- Turns the ball of a small vacuum valve from a lever outside, and seals where it passes the wall. It must not be able to come out through the wall.
- Datum: the ball's centre, measured outward along the stem's axis.
- Ball: slot 2.5 mm wide, floor at 4 mm, surface at 5.75 mm.
- Valve body: 11.8 mm chamber across the stem's axis, open at one end for assembly; 8.5 mm counterbore to 6.7 mm; 7 mm hole from there to the outer face at 10 mm.
- Lever: underside at 10.3 mm, socket 4.2 mm deep, 7.15 mm round with flats 5.2 mm apart, square to the ball's slot. An M3x10 screw holds it, with its tip at 11.3 mm.
- O-ring available: 5 mm inside, 1.2 mm cord.
- Torque up to 0.5 N m over 90 degrees. Steam at 121 °C.
- 3,000 a year.

To be safe against coming out, the stem goes in from inside and is kept by an 8.3 mm collar, 0.8 mm thick, in the counterbore. That limits its length: it has to lie crosswise in the 11.8 mm chamber before it enters its hole. From tang to tip it is 10.3 mm long.

I turn it from 304 and mill both pairs of flats. The tang is 5 mm wide and 2.4 mm thick, and is the weakest section: 500 / (0.24 x 4.7 x 2.4²) gives about 77 MPa in shear, against roughly 120 MPa at yield.

The shank is 6.95 mm in the 7 mm hole. Its 5 mm groove squeezes the O-ring's cord to 1 mm, or 17%, which seals without much drag. Outside the body, flats 5 mm apart drive the lever, square to those of the tang. The end is tapped M3, 4.5 mm deep, with the pilot hole going to 6 mm.

The part in CadQuery (millimetres):

```python
"""Stem."""

import cadquery as cq

STEM_SEAL = (5, 1.2)
VALVE_AF = 20
STEM_D = 6.95
STEM_AF = 5
STEM_END = 14.5
TANG_D, TANG_W, TANG_Z = 5, 2.4, 4.2
COLLAR_D = 8.3
COLLAR_Z = 5.9
COLLAR_TOP = 6.7
STEM_GROOVE_Z, STEM_GROOVE_W = 7.5, 1.5
SCREW_D = 3
SCREW_CORE = 2.5
TAP_DEPTH, PILOT_DEPTH = 4.5, 6


def disc(d, z0, z1):
    """A cylinder on the z axis."""
    return cq.Workplane("XY", origin=(0, 0, z0)).circle(d / 2).extrude(z1 - z0)


def keyed(d, across_flats, z0, z1):
    """A cylinder with two flats, square to x."""
    flats = cq.Workplane("XY", origin=(0, 0, z0)).rect(across_flats, 2 * d).extrude(z1 - z0)
    return disc(d, z0, z1).intersect(flats)


result = (
    keyed(TANG_D, TANG_W, TANG_Z, COLLAR_Z)
    .rotate((0, 0, 0), (0, 0, 1), 90)
    .union(disc(COLLAR_D, COLLAR_Z, COLLAR_TOP))
    .union(disc(STEM_D, COLLAR_TOP, STEM_GROOVE_Z))
    .union(disc(STEM_SEAL[0], STEM_GROOVE_Z, STEM_GROOVE_Z + STEM_GROOVE_W))
    .union(disc(STEM_D, STEM_GROOVE_Z + STEM_GROOVE_W, VALVE_AF / 2))
    .union(keyed(STEM_D, STEM_AF, VALVE_AF / 2, STEM_END))
    .faces(">Z")
    .workplane(origin=(0, 0, STEM_END))
    .cboreHole(SCREW_CORE, SCREW_D, TAP_DEPTH, PILOT_DEPTH)
)
```
